We need a mount for the shoulder motor that also lets a fitter tension its belt. Origin is the motor's axis, x to the rear and z up, seen from the belt side with x to the right.

The cheek has three faced M4 threads at (-43.1, -15.2), (-47.1, 14.8) and (-5.1, 44.8) mm. The motor comes from behind, with its face in the plane of those pads. It is 60 mm square, turned 10°, and weighs 1.4 kg. It has a 50 mm pilot 2.5 mm high, and four 4.5 mm holes on a 70 mm circle through its 6 mm flange. Its pulley has a 24 mm hub from 4 mm in front of that plane and a 55 mm flange from 7 mm.

The belt pulls toward 122.5° from x, with 80 N at peak torque plus its pretension. The motor must shift 1.5 mm each way along that line. The room is dry and closed. 300 a year.

A flat plate does it: the motor hangs behind, the pulley turns in front. It is laser cut from 4 mm S235, then tapped and zinc plated.

The thickness comes from two sides. The pulley's 55 mm flange starts 7 mm out, so 4 mm of plate leaves 3 mm free. The motor's M4 screws thread into the plate, and 4 mm is one full diameter of thread, which suits steel better than aluminium.

Three slots, 4.5 mm wide, lie along the belt's pull. Their centres are 3 mm long, which gives the 1.5 mm each way. The fitter tensions the belt, then tightens the screws.

A 50.2 mm hole centres the motor's pilot. The outline is the tightest convex shape round the motor's square and the slots, with its edge 6 mm from the slots' end centres, which leaves 3.75 mm of metal round the slots' ends.

The part in CadQuery (millimetres):

```python
"""J2 motor plate, for the shoulder motor.

Drawn flat: x is the brief's x, and y is the brief's z. z = 0 lies on the cheek's pads, and z points to the pulley.
"""

import math
import cadquery as cq

J2_AT = (-40, 330)
CLEAR = {3: 3.4, 4: 4.5, 5: 5.5, 8: 9}
FRAME_60 = dict(side=60, pilot=50, pcd=70, m=4)
SLIDE = 1.5
HTD5 = dict(pitch=5, teeth=32)
BELT_J2 = dict(form=HTD5, teeth=76, driven=32, angle=-57.5)
J2_MOTOR_TURN = 190
J2_PLATE_SCREWS = [(-24, 222), (-28, 252), (14, 282)]


def polar(r, angle, about=(0, 0)):
    return about[0] + r * math.cos(math.radians(angle)), about[1] + r * math.sin(math.radians(angle))


def circle_of(pcd, count, start=0):
    return [polar(pcd / 2, start + k * 360 / count) for k in range(count)]


def pitch_radius(form, teeth):
    return teeth * form["pitch"] / (2 * math.pi)


def centres(belt):
    """Distance between the pulleys of a belt."""
    form = belt["form"]
    big, small = pitch_radius(form, belt["driven"]), pitch_radius(form, form["teeth"])
    free = belt["teeth"] * form["pitch"] - math.pi * (big + small)
    return (free + math.sqrt(free ** 2 - 8 * (big - small) ** 2)) / 4


J2_MOTOR_AT = polar(centres(BELT_J2), BELT_J2["angle"], J2_AT)


def from_point(points, origin):
    return [(a - origin[0], b - origin[1]) for a, b in points]


J2_PLATE = dict(frame=FRAME_60, t=4, turn=J2_MOTOR_TURN, slide=BELT_J2["angle"], m=4, slots=from_point(J2_PLATE_SCREWS, J2_MOTOR_AT))


def motor_screws(frame, turn=0):
    return circle_of(frame["pcd"], 4, 45 + turn)


def hull(points):
    """The corners of the convex outline round the points."""
    def cross(a, b, c):
        return (b[0] - a[0]) * (c[1] - b[1]) - (b[1] - a[1]) * (c[0] - b[0])

    def side(chain):
        kept = []
        for p in chain:
            while len(kept) > 1 and cross(kept[-2], kept[-1], p) < 1:
                kept.pop()
            kept.append(p)
        return kept[:-1]
    return side(sorted(points)) + side(sorted(points, reverse=True))


plate = J2_PLATE

frame, margin = plate["frame"], plate["m"] + 2
square = circle_of((frame["side"] - 2 * margin) * math.sqrt(2), 4, 45 + plate["turn"])
slot_ends = [polar(r, plate["slide"], at) for at in plate["slots"] for r in (-SLIDE, SLIDE)]
clear = CLEAR[plate["m"]]

result = (
    cq.Workplane("XY")
    .polyline(hull(square + slot_ends))
    .close()
    .offset2D(margin, "arc")
    .extrude(plate["t"])
    .faces(">Z")
    .workplane(origin=(0, 0, 0))
    .hole(frame["pilot"] + 0.2)
    .pushPoints(plate["slots"])
    .slot2D(2 * SLIDE + clear, clear, plate["slide"])
    .cutThruAll()
    .pushPoints(motor_screws(frame, plate["turn"]))
    .hole(frame["m"])
)
```
